The roof of a small toy quadcopter has a hatch over its power switch. Your part closes it, looks good, and passes a finger's press to the switch.

Datum: centre of the roof's flat top, y to the tail, z up, in mm. The seat is 22.2 wide; its long sides run straight to y ±11, then curve in at a radius of 7.1. Its floor lies at z −3.0 across the middle 9, then curves into 43° slopes that run 3.3 below the roof's own shoulders, which start at x ±7.35. At both ends it rises to the roof, 27° from upright and 34.4 apart there. The hatch through it is 22.2 by 24. Below each long side hangs a catch 8 wide and 0.75 thick, with its inner face at x ±11.1 and its underside at z −10.1.

The switch's plunger stands at (0, −2.5) with its top at z −12.7. It needs 1.6 N and moves 0.2. Stay below the roof's top. It goes on by hand, without tools, 200,000 times a year.

A separate button would need its own guide and could rattle, so the button is cut out of the cover itself. Polypropylene suits a hinge that bends at every press, and the part is injection moulded, 0.8 thick, following the seat as a saddle.

A slot of 0.55 frees a tongue of 6.4 by 7.7 on a neck 2.7 wide. A pin under it ends 0.25 above the plunger, so a press moves it 0.45. That turns the neck 3.4° (0.059 rad) over about 2.4 mm: 0.059 × 0.4 / 2.4 is 1.0 percent strain, which the plastic bears many times. A sunk power sign lets the finger find it.

Two tabs snap under the catches with 0.25 to spare. Each is 0.9 thick at its root and bends 0.4 over about 4.2 on the way in, 1.5 × 0.9 × 0.4 / 4.2², or about 3 percent. Each tab has two barbs with a gap between, where the gate's stub stays clear of the catch.

The model, in CadQuery:

```python
"""Canopy. The blue saddle, with the power button's tongue and two snap tabs.

Heights here count from the craft's feet: the roof's flat top, z 0 in the brief, is at z 38.5.
"""

import cadquery as cq
from math import cos, radians, sin, tan

FRAME_Z1 = 21
SPINE_Z = 38.5
BODY_L, BODY_W = 74.8, 46
RIB_DRAFT = 0.5
SHUT_DRAFT = 3  # on edges where a mould's halves shut on each other
PLAY = 0.1
SPINE_W, SHOULDER_SLOPE = 14.7, 43
RECESS_L, RECESS_W, RECESS_Z = 32.6, 37.6, 28  # the saddle's pocket at the spine's level, and its foot
RECESS_DRAFT, RECESS_DEPTH = 27, 2.2
CANOPY_L, CANOPY_W, CANOPY_R, CANOPY_WALL = 36, 22, 7, 0.8
CANOPY_Z, CANOPY_FLAT, CANOPY_CREASE = SPINE_Z - RECESS_DEPTH, 4.6, 8.7
CATCH_Z = 28.4
BARB = 0.4
BARB_H = 1.2
TAB_W, BARB_GAP, SNAP_ROOM = 5, 2, 0.25  # a tab, the gate's pocket between its two barbs, and every barb's room past its catch
TAB_Z = CATCH_Z - SNAP_ROOM
TONGUE_W, TONGUE_L, TONGUE_Y, NECK_W, NECK_Y, SLOT, SLOT_R = 6.4, 7.7, -0.4, 2.7, 5.8, 0.55, 0.3
SIGN_R, SIGN_LINE, SIGN_ARC, SIGN_BAR, SIGN_DEPTH = 2.2, 0.5, 260, 2.5, 0.15
PIN_D = 1.8
PIN_Y = -2.5
PIN_GAP = 0.25
BOARD_T = 0.8
BOARD_Z = 22.5
BOARD_TOP = BOARD_Z + BOARD_T
SWITCH_H = 2.5


def lean(height, angle):
    return abs(height) * tan(radians(angle))


def level(z, y=0.0):
    return cq.Workplane("XY", origin=(0, y, z))


def both_sides(half):
    """A section's corners from those of its right half, listed from the bottom up."""
    return [*half, *[(-u, z) for u, z in reversed(half)]]


def shoulder_z(x):
    return SPINE_Z - lean(x - SPINE_W / 2, SHOULDER_SLOPE)


def roof():
    """The upper body over the canopy: flat spine and shoulders."""
    side = BODY_W / 2
    section = both_sides([(side, FRAME_Z1), (side, shoulder_z(side)), (SPINE_W / 2, SPINE_Z)])
    return cq.Workplane("XZ").polyline(section).close().extrude(BODY_L / 2, both=True)


def recess(more=0.0):
    """The saddle sunk across the roof, grown by a wall's thickness."""
    sink = RECESS_DEPTH + more / cos(radians(SHOULDER_SLOPE))
    grow = more / cos(radians(RECESS_DRAFT)) + lean(1, RECESS_DRAFT)
    crease, edge = CANOPY_CREASE - lean(more, SHOULDER_SLOPE - 5), BODY_W / 2
    pocket = (
        cq.Workplane(cq.Plane((0, 0, SPINE_Z + 1), (1, 0, 0), (0, 0, -1)))
        .rect(RECESS_W + 2 * grow, RECESS_L + 2 * grow)
        .extrude(SPINE_Z + 1 - RECESS_Z, taper=RECESS_DRAFT)
    )
    saddle = (
        cq.Workplane("XZ")
        .moveTo(0, CANOPY_Z - more)
        .lineTo(CANOPY_FLAT, CANOPY_Z - more)
        .tangentArcPoint((crease, shoulder_z(crease) - sink), relative=False)
        .lineTo(edge, shoulder_z(edge) - sink)
        .lineTo(edge, 0)
        .lineTo(0, 0)
        .mirrorY()
        .extrude(BODY_L / 2, both=True)
    )
    return pocket.cut(saddle)


def canopy_plan():
    return level(FRAME_Z1).rect(CANOPY_W, CANOPY_L).extrude(SPINE_Z).edges("|Z").fillet(CANOPY_R)


def tongue(grow=0.0):
    return (
        level(CANOPY_Z, TONGUE_Y)
        .rect(TONGUE_W + 2 * grow, TONGUE_L + 2 * grow)
        .extrude(-2 * CANOPY_WALL)
        .edges("|Z")
        .fillet(SLOT_R)
    )


def tab_taper(width, x, z):
    """A width at the canopy's barbs that grows upward, outward of x and above z."""
    section = both_sides([(width / 2 + (h - TAB_Z) * tan(radians(SHUT_DRAFT)), h) for h in (z, SPINE_Z)])
    return cq.Workplane("YZ", origin=(x, 0, 0)).polyline(section).close().extrude(CANOPY_W)


edge = CANOPY_W / 2
canopy = recess(CANOPY_WALL).intersect(canopy_plan()).intersect(roof()).cut(recess())

# Slot round the tongue and its neck
inner, outer = NECK_W / 2, NECK_W / 2 + SLOT
middle = (inner + outer) / 2
neck_slot = (
    level(CANOPY_Z)
    .moveTo(-outer, 0)
    .lineTo(-outer, NECK_Y)
    .threePointArc((-middle, NECK_Y + SLOT / 2), (-inner, NECK_Y))
    .lineTo(inner, NECK_Y)
    .threePointArc((middle, NECK_Y + SLOT / 2), (outer, NECK_Y))
    .lineTo(outer, 0)
    .close()
    .extrude(-2 * CANOPY_WALL)
)
neck = level(CANOPY_Z, NECK_Y / 2).rect(NECK_W, NECK_Y).extrude(-2 * CANOPY_WALL)
canopy = canopy.cut(tongue(SLOT).union(neck_slot).cut(tongue().union(neck)))

# Sunk power sign, which the finger feels
s, c = sin(radians(SIGN_ARC / 2)), cos(radians(SIGN_ARC / 2))
w = SIGN_LINE / 2
r_in, r_out = SIGN_R - w, SIGN_R + w
sign = (
    level(CANOPY_Z, TONGUE_Y)
    .moveTo(-r_out * s, r_out * c)
    .threePointArc((0, r_out), (r_out * s, r_out * c))
    .threePointArc((SIGN_R * s + w * c, SIGN_R * c - w * s), (r_in * s, r_in * c))
    .threePointArc((0, r_in), (-r_in * s, r_in * c))
    .threePointArc((-SIGN_R * s - w * c, SIGN_R * c - w * s), (-r_out * s, r_out * c))
    .close()
    .extrude(-SIGN_DEPTH)
)
bar = level(CANOPY_Z, TONGUE_Y - SIGN_R + 0.3).slot2D(SIGN_BAR, SIGN_LINE, 90).extrude(-SIGN_DEPTH)
canopy = canopy.cut(sign).cut(bar)

# Pin down to the switch, and the tabs; the gate's vestige lies sunk between a tab's two barbs
pin_top = CANOPY_Z - CANOPY_WALL
pin_h = pin_top - (BOARD_TOP + SWITCH_H + PIN_GAP)
pin = cq.Solid.makeCone(
    PIN_D / 2, PIN_D / 2 - lean(pin_h, RIB_DRAFT), pin_h, cq.Vector(0, PIN_Y, pin_top), cq.Vector(0, 0, -1)
)
root, end, tip = shoulder_z(edge) - RECESS_DEPTH - PLAY, TAB_Z - BARB_H, edge + PLAY + BARB
tab = (
    cq.Workplane("XZ")
    .polyline([
        (edge - CANOPY_WALL - PLAY, root + PLAY),
        (edge - CANOPY_WALL, end),
        (edge - PLAY, end),
        (tip, TAB_Z - 0.2),
        (tip, TAB_Z),
        (edge, TAB_Z),
        (edge, root),
    ])
    .close()
    .extrude(TAB_W, both=True)
    .intersect(tab_taper(TAB_W, edge / 2, end))
    .cut(tab_taper(BARB_GAP, edge, end))
)
canopy = canopy.union(cq.Workplane(obj=pin)).union(tab).union(tab.mirror("YZ"))

result = canopy
```
